- The roof over a small blade disc on a mower. With a slotted cage screwed on from below, it shuts the blades in.
- Datum: the motor's axis; z above ground with the cutter raised, mm.
- Above: a motor holder with its face at z 78. Three M4 screws at 0, 120 and 240° on a radius of 16 go up into the motor. Between them, on the same radius, three screw heads 7 across hang below that face. Round the holder, a fixed ring hangs down to z 79, from a radius of 26 to 43. Over the cage's screws it is free up to z 87.
- A turning hub, 20 across, passes through the middle. Below z 71.4 its flange has a radius of 20.
- The blade disc's highest point is z 69.9.
- Cage: rim at z 75, inside radius 61.5 there and 61.4 at z 71.5, outside 64. It must be centred, and comes off for each blade change by four M4 screws on a radius of 69, at 45° and every 90°.
- A snag pulls the cage sideways with up to 139 N at z 44.
- Wet grass. 20,000 a year.

Only 3 mm lie between the holder's face and the cage's rim, so the part is a flat plate of that thickness, stiffened where there is room. PA6-GF30 takes the knocks.

Six radial ribs hang 3.5 mm below the plate and stay 1.6 mm above the disc. They start at a radius of 22, outside the hub's flange, and end at 61.2, so their tips centre the cage with 0.2 mm of play.

Four ears carry the cage's screws. As these are undone at every blade change, each ear has a boss and a 5.6 mm hole for an M4 x 8 insert. The usual melted-in M4 insert wants that much: a 5 mm hole would be 0.6 mm too tight, and the insert could split the boss. The boss keeps 2.3 mm of wall round the hole. The snag tips the cage with 139 x 31 = 4,300 N mm. Over screws 98 mm apart, two on each side, that is 22 N each.

The middle hole leaves 1.5 mm round the hub. Three notches, 7.4 mm wide, open out of it and clear the heads of the motor's other screws, so the plate lies flat. Separate 7.4 mm holes would leave only 16 - 3.7 - 11.5 = 0.8 mm to the middle hole, a sliver that fills badly and can break off over the hub.

The model, in CadQuery:

```python
"""Edge shield. The cage's roof, under the motor holder; z is the height above the lawn."""

import math
import cadquery as cq

WALL = 3
DRAFT = 1.5  # walls, degrees
RIB_DRAFT = 0.7  # ribs and bosses
SKID_Z = 37
BLADE_INSERT = 8
HUB_R = 20
HUB_BOSS = 20
EDGE_Z = 60
EDGE_MOTOR_CIRCLE = 32
SLIDER_Z = (EDGE_Z + 18, 141)
CAGE_R = 64
CAGE_WALL = 2.5
CAGE_Z = (SKID_Z + 7, SLIDER_Z[0] - WALL)
CAGE_SCREW_R = 69


def tan(degrees):
    return math.tan(math.radians(degrees))


def level(z):
    return cq.Workplane("XY", origin=(0, 0, z))


def cage_ears(z0, z1):
    """They narrow from the joint between cage and shield, z0."""
    start, end = CAGE_R - 2, CAGE_SCREW_R + 5.5
    plan = cq.Sketch().push([((start + end) / 2, 0)]).rect(end - start, 11).reset().vertices(">X").fillet(5.4)
    ear = level(z0).placeSketch(plan).extrude(z1 - z0, taper=DRAFT)
    return [ear.rotate((0, 0, 0), (0, 0, 1), a) for a in range(45, 360, 90)]


def rib(start, end, z_tip, z_root, tip=1.6):
    """A rib along x from start to end, which thickens toward its root."""
    spread = 2 * (z_root - z_tip) * tan(RIB_DRAFT)
    return (
        cq.Workplane("XY", origin=((start + end) / 2, 0, z_tip))
        .rect(end - start, tip)
        .workplane(offset=z_root - z_tip)
        .rect(end - start + spread, tip + spread)
        .loft(ruled=True)
    )


low, top = CAGE_Z[1], SLIDER_Z[0]
part = (
    cq.Workplane("XZ")
    .polyline([
        (HUB_BOSS / 2 + 1.5, low),
        (CAGE_R, low),
        (CAGE_R - 0.1, top - 1),
        (CAGE_R - 1, top),
        (HUB_BOSS / 2 + 1.5, top),
    ])
    .close()
    .revolve(360, (0, 0, 0), (0, 1, 0))
)

for ear in cage_ears(low, top):
    part = part.union(ear)
part = part.union(
    level(top - 1)
    .polarArray(CAGE_SCREW_R, 45, 360, 4)
    .circle(10.4 / 2)
    .extrude(low + BLADE_INSERT + 0.5 - (top - 1), taper=RIB_DRAFT)
)

centring_rib = rib(HUB_R + 2, CAGE_R - CAGE_WALL - 0.3, low - 3.5, low + 1, 2)
for a in range(30, 360, 60):  # their ends centre the cage
    part = part.union(centring_rib.rotate((0, 0, 0), (0, 0, 1), a))

# for melted-in M4 inserts
part = part.cut(level(low - 1).polarArray(CAGE_SCREW_R, 45, 360, 4).circle(5.6 / 2).extrude(11))
part = part.cut(level(low - 1).polarArray(EDGE_MOTOR_CIRCLE / 2, 0, 360, 3).circle(4.5 / 2).extrude(top - low + 2))

notch_end = EDGE_MOTOR_CIRCLE / 2 + 3.7
notch = (
    cq.Workplane("XY", origin=((6 + notch_end) / 2, 0, (low + top) / 2))
    .box(notch_end - 6, 7.4, top - low + 2)
    .edges("|Z")
    .fillet(3.6)
)
for a in range(60, 360, 120):  # notches from the middle hole, round the heads of the screws that hold the motor alone
    part = part.cut(notch.rotate((0, 0, 0), (0, 0, 1), a))

result = part
```
